- Slides on a column and carries a hinged drive arm.
- Datum: column axis at pivot height; x right, y back, in mm.
- Column: 39.96 diameter, 70 of travel, lockable. Key on the right: 9.93 wide, 36 long, back at x = 22; its lug, 5.8 high and centred 15 below the datum, reaches x = 24.5.
- Pivot: along x at y = 43. A 15 shaft runs in two replaceable bushes, 17 outside and 15 long, between 30 thrust washers. The arm is on the left, a 28 washer and nut on the right.
- The shaft's cam has two flats 15 from its axis, reaches a 24 radius and enters the left face by 7.5. With the arm closed one flat faces straight back, the other down and forward, their normals 109° apart. It must stop the arm when closed and after 105°.
- Cap above: four M4 on a 60 circle. Sensor bracket behind: two M4 at x = -14 and 8, 23 below the datum.
- 150 N at the arm's end, 332 from the pivot.
- 60 a year.

Everything the arm does passes through this block, so I mill it from C45, 60 × 100 × 60 mm, with pockets that open to its faces.

The 40 H7 column bore is 60 mm long. On its right a 9.97 mm keyway and a 6 mm seat take the key and its lug. An M8 screw from the right face presses the key on the column, which locks the height.

The 17 H7 pivot bore runs straight through, so worn bushes can be pressed out. A 36 mm pocket on the left takes washer and cam, a 32 mm one on the right the nut. At least 4 mm of steel remains between these pockets and the column bore.

Two flat walls in the left pocket are the arm's stops. With 150 N at the end, 150 × 0.332 = 50 N m acts at a mean lever of 14 mm: 3.5 kN on about 66 mm², or 53 MPa. Flat faces spread that; a pin would meet its wall on a line.

The model, in build123d:

```python
"""Carriage. Origin on the column's axis, at the pivot's height."""

import math
from build123d import *

UP = (0, 0, 1)
RIGHT, LEFT = (1, 0, 0), (-1, 0, 0)
BACK, FRONT = (0, 1, 0), (0, -1, 0)
BOTH = (-1, 1)
STANDING = (Align.CENTER, Align.CENTER, Align.MIN)
HANGING = (Align.CENTER, Align.CENTER, Align.MAX)
PITCH = {3: 0.5, 4: 0.7, 5: 0.8, 6: 1, 8: 1.25, 10: 1.5, 12: 1.75}
TAP_DRILL = {3: 2.5, 4: 3.3, 5: 4.2, 6: 5, 8: 6.8, 10: 8.5, 12: 10.2}
DRILL_POINT = 0.3  # length of a 118 degree point, in diameters
LEAD_IN, EDGE = 0.5, 1  # chamfers
COLUMN_D = 40
KEYWAY_W = 10
KEYWAY_DEPTH = 4.5
KEY_X = (COLUMN_D / 2 - KEYWAY_DEPTH, 22)
CARRIAGE_KEYWAY_W = KEYWAY_W - 0.03
KEY_ROOM = 0.1  # behind the key, and at each end of its lug
KEY_LUG_Z = -15
KEY_SEAT_D, KEY_SEAT_X, KEY_SEAT_W = 25, 26, 6  # the lug's seat in the carriage, cut by a disc
CARRIAGE_W, CARRIAGE_H = 60, 60
CARRIAGE_Y = (-32, 68)  # from the column's axis
PIVOT_OFFSET = 43
CAP_SCREW_R, CAP_THREAD_L = 30, 8.5
CAP_SCREWS = [(s * CAP_SCREW_R * math.sqrt(0.5), t * CAP_SCREW_R * math.sqrt(0.5)) for s in BOTH for t in BOTH]
ARM_TILT = 9.5
ARM_SWING = 105
HUB_BOSS_D = 30
BUSH_D = 17
CAM_ANGLE = -135
CAM_FLANK = 180 + CAM_ANGLE + ARM_TILT  # from the nose to each flank's normal; with the arm down the rear flank stands upright
CAM_ROOM_D, CAM_ROOM_DEPTH, CAM_ROOM_CORNER, CAM_WALL_L = 36, 9, 9, 30
NUT_ROOM_D, NUT_ROOM_FLOOR = 32, 48
SENSOR_SCREWS, SENSOR_THREAD_L = [(x, -23) for x in (-14, 8)], 10


def at(point, axis=UP, x_dir=None):
    """The place whose z axis points along axis."""
    return Location(Plane(point, x_dir=x_dir or (BACK if abs(axis[0]) == 1 else RIGHT if axis[0] == 0 else UP), z_dir=axis))


def polar(radius, angle):
    return radius * math.cos(math.radians(angle)), radius * math.sin(math.radians(angle))


def across(width):
    return -width / 2, width / 2


def block(x, y, z, mode=Mode.ADD):
    """A box between two values on each axis."""
    with Locations((min(x), min(y), min(z))):
        Box(abs(x[1] - x[0]), abs(y[1] - y[0]), abs(z[1] - z[0]), align=Align.MIN, mode=mode)


def disc(d, z0, z1, mode=Mode.ADD):
    """A round step on the z axis."""
    with Locations((0, 0, min(z0, z1))):
        Cylinder(d / 2, abs(z1 - z0), align=STANDING, mode=mode)


def bore(points, face, d, depth):
    """Flat-bottomed or through holes in the face that looks along face."""
    with Locations(*[at(p, face) for p in points]):
        Cylinder(d / 2, depth, align=HANGING, mode=Mode.SUBTRACT)


def drill(points, face, d, depth):
    """Blind holes that end in the drill's point."""
    bore(points, face, d, depth)
    with Locations(*[at(p, face) * Pos(0, 0, -depth) for p in points]):
        Cone(0, d / 2, DRILL_POINT * d, align=HANGING, mode=Mode.SUBTRACT)


def tap(points, face, m, depth):
    """Blind tapped holes, drilled three pitches deeper than the thread."""
    bore(points, face, m, depth)
    drill(points, face, TAP_DRILL[m], depth + 3 * PITCH[m])


def rims(part, d, z):
    """The round edges of that diameter at that height."""
    return part.edges().filter_by(GeomType.CIRCLE).filter_by(lambda e: abs(e.radius - d / 2) < 0.001 and abs(e.arc_center.Z - z) < 0.001)


def cam_room():
    """On the carriage's left face, open below. Its two flat walls are the arm's stops."""
    walls = []
    for normal, way in ((CAM_ANGLE + ARM_TILT - CAM_FLANK, 90), (CAM_ANGLE + ARM_TILT + CAM_FLANK + ARM_SWING, -90)):
        root = Vector(polar(HUB_BOSS_D / 2, normal))
        walls.append((root, root + Vector(polar(CAM_WALL_L, normal + way))))
    with BuildSketch(Plane(at((-CARRIAGE_W / 2, PIVOT_OFFSET, 0), LEFT, FRONT))) as room:
        Polygon(walls[0][0], *[(far.X, -CARRIAGE_H) for _, far in walls], *reversed(walls[1]), align=None)
        fillet(room.vertices().group_by(Axis.X)[-1].sort_by(Axis.Y)[-1], CAM_ROOM_CORNER)
        Circle(CAM_ROOM_D / 2)
    return room.sketch


side = CARRIAGE_W / 2
with BuildPart() as carriage:
    block(across(CARRIAGE_W), CARRIAGE_Y, across(CARRIAGE_H))
    chamfer(carriage.edges(), EDGE)
    disc(COLUMN_D, *across(CARRIAGE_H), Mode.SUBTRACT)  # H7
    chamfer(rims(carriage, COLUMN_D, -CARRIAGE_H / 2), EDGE)
    block((0, KEY_X[1] + KEY_ROOM), across(CARRIAGE_KEYWAY_W), across(CARRIAGE_H), Mode.SUBTRACT)
    with Locations((KEY_SEAT_X - KEY_SEAT_D / 2, 0, KEY_LUG_Z)):
        disc(KEY_SEAT_D, *across(KEY_SEAT_W), Mode.SUBTRACT)
    bore([(side, 0, 0)], RIGHT, 8, side)
    extrude(cam_room(), amount=CAM_ROOM_DEPTH, dir=RIGHT, mode=Mode.SUBTRACT)
    bore([(side, PIVOT_OFFSET, 0)], RIGHT, NUT_ROOM_D, CARRIAGE_W - NUT_ROOM_FLOOR)
    bore([(side, PIVOT_OFFSET, 0)], RIGHT, BUSH_D, CARRIAGE_W)  # H7, plain right through, so that worn bushes can be pressed out
    chamfer(carriage.edges(Select.LAST).filter_by(GeomType.CIRCLE), LEAD_IN)
    tap([(x, CARRIAGE_Y[1], z) for x, z in SENSOR_SCREWS], BACK, 4, SENSOR_THREAD_L)
    tap([(x, y, CARRIAGE_H / 2) for x, y in CAP_SCREWS], UP, 4, CAP_THREAD_L)

result = carriage.part
```
